- Ties one end of a curved skin panel to a steel bracket behind a seam, so that the panel can be taken off and put back.
- Eight per robot, 1,600 a year.
- Datum: the body's axis; the seam lies on x, and y runs along the panel.
- Bracket: flat outer face at x 213, 30 mm wide, centred on the seam, with an M4 thread at y 0.
- Panel: 3 mm ABS, inside radius 222. It starts at the seam, but is cut away to y 12 for a removable cover. A screwdriver gets in only there.
- A neighbouring lug for the next panel is centred 36 mm above or below.
- A sensor's flange begins 40.4 mm from the seam.
- A kick close to the seam puts 100 N inward on one lug.

The screw must sit in the open strip at the seam, while the panel only begins 12 mm away and 9 mm further out. So the lug is a small crank. A 3.5 mm flange lies flat on the bracket with a 4.5 mm hole at the seam, then a step leads out to a pad behind the panel.

The pad runs from y 14 to 40, ending short of the sensor, and is rounded to the panel's 222 mm. That gives about 26 × 22 mm of glue. The lug is 22 mm high, which leaves 14 mm to its neighbour.

Printed PA12 makes this shape without a tool, and one lug turned over serves either side of a seam.

An inward kick at the pad's middle, y 27, tips the lug over the bracket's edge at y 15, and the screw holds it down with 100 N × 12 / 15 = 80 N. Where the flange meets the step, at y 14, 80 N × 14 mm over 22 × 3.5² / 6 = 44.9 mm³ gives 25 MPa, and a 1 mm radius eases the corner. Printed PA12 breaks at about 48 MPa, and a 2.5 mm flange would reach 49 MPa. The pad is 3.2 mm thick at its root. There 100 N × 8 mm over 22 × 3.2² / 6 = 37.5 mm³ gives 21 MPa, where 2.2 mm would give 45 MPa, about all that printed PA12 bears. The bonded panel stiffens the pad, but a kick test must prove it.

The part in OpenSCAD (millimetres):

```openscad
// Panel lug.

$fn = 96;

CLEAR_M4 = 4.5;
WALL = 3;
BASE_R = 225;
BRACKET_R = 213;
LUG_W = 22;
KICK_R = 1;

module section() {
    intersection() {
        polygon(concat(
            [[BRACKET_R, -8], [BRACKET_R + 3.5, -8]],
            // a kick pries this corner open
            [for (a = [180 : -3.75 : 90])
                [BRACKET_R + 3.5 + KICK_R + KICK_R * cos(a), 14 - KICK_R + KICK_R * sin(a)]],
            [[BASE_R, 14], [BASE_R, 40], [BRACKET_R + 3, 40], [BRACKET_R + 5, 19], [BRACKET_R, 17]]
        ));
        circle(BASE_R - WALL, $fn = 1440);
    }
}

difference() {
    linear_extrude(LUG_W, center = true)
        section();
    rotate([0, 90, 0])
        cylinder(d = CLEAR_M4, h = BASE_R);
}
```
